This is the pivot housing of a swinging arm, standing upright in a fork. The arm is welded to its side. Heights are from the top of the fork's lower plate.

- A fixed seat fills the fork up to 30 mm. The upper plate's underside is at 190 mm.
- A friction lining, 86 to 108 mm across, presses on the housing's top face with 1,600 N. Lining and pressure ring are 7 mm thick and need 2 mm more above them.
- The arm is a 100 mm square tube, its middle at 120 mm. A 10 mm plate and a 26 mm gusset lie beneath it.
- Inside go two taper roller bearings 30208 (40 x 80 x 19.75), back to back, and outside each a lip seal 50 x 80 x 8.
- The arm tilts the housing with 1.1 kN m.
- 200 a year, greased for life, indoors.

Above, lining, ring and clearance take 9 mm, so the top face lies at 181 mm. Below, 2 mm of running gap over the seat puts the bottom at 32 mm. That makes the hub 149 mm long, and it just covers the gusset's foot at 34 mm.

The bearings go as far apart as the seals allow. Each end has a seat 30 mm deep: 19.75 for the bearing, 8 for the seal and about 2 between them. The load centres are then some 120 mm apart, and 1.1 kN m becomes 9 kN on each bearing.

The outside is 110 mm, so that the 108 mm lining bears fully. This leaves 15 mm of wall round the seats. Between them the bore is 70 mm, which gives each cup a 5 mm shoulder.

It is turned from S355 hollow bar, which welds well. The seats are bored to 79.98 mm after welding, because the heat would pull them oval.

CAD program (build123d, mm):

```python
"""Elbow hub. Z = 0 is its lower end, 32 mm above the top of the fork's lower plate."""

import functools
from build123d import *

ELBOW_D, ELBOW_L = 110, 149
TAPER_D = 80
ELBOW_SEAT_DEPTH, ELBOW_BORE = 30, 70
PRESS = 0.02


def turned(*corners):
    """A half section about Z from (diameter, z) corners; a third number chamfers that corner."""
    spots, points = [Vector(c[0] / 2, 0, c[1]) for c in corners], []
    for k, corner in enumerate(corners):
        near = (spots[k - 1], spots[(k + 1) % len(spots)])
        points += [spots[k] + (n - spots[k]).normalized() * corner[2] for n in near] if len(corner) > 2 else [spots[k]]
    return Face(Wire.make_polygon(points))


piece = functools.cache


@piece
def make_elbow_hub(stock=0):
    seat, top = TAPER_D - PRESS - stock, ELBOW_L - ELBOW_SEAT_DEPTH
    with BuildPart() as hub:
        revolve(turned((seat, 0, 1), (ELBOW_D, 0, 0.5), (ELBOW_D, ELBOW_L, 0.5), (seat, ELBOW_L, 1), (seat, top), (ELBOW_BORE, top),
                       (ELBOW_BORE, ELBOW_SEAT_DEPTH), (seat, ELBOW_SEAT_DEPTH)), Axis.Z)
    return hub.part


result = make_elbow_hub()
```
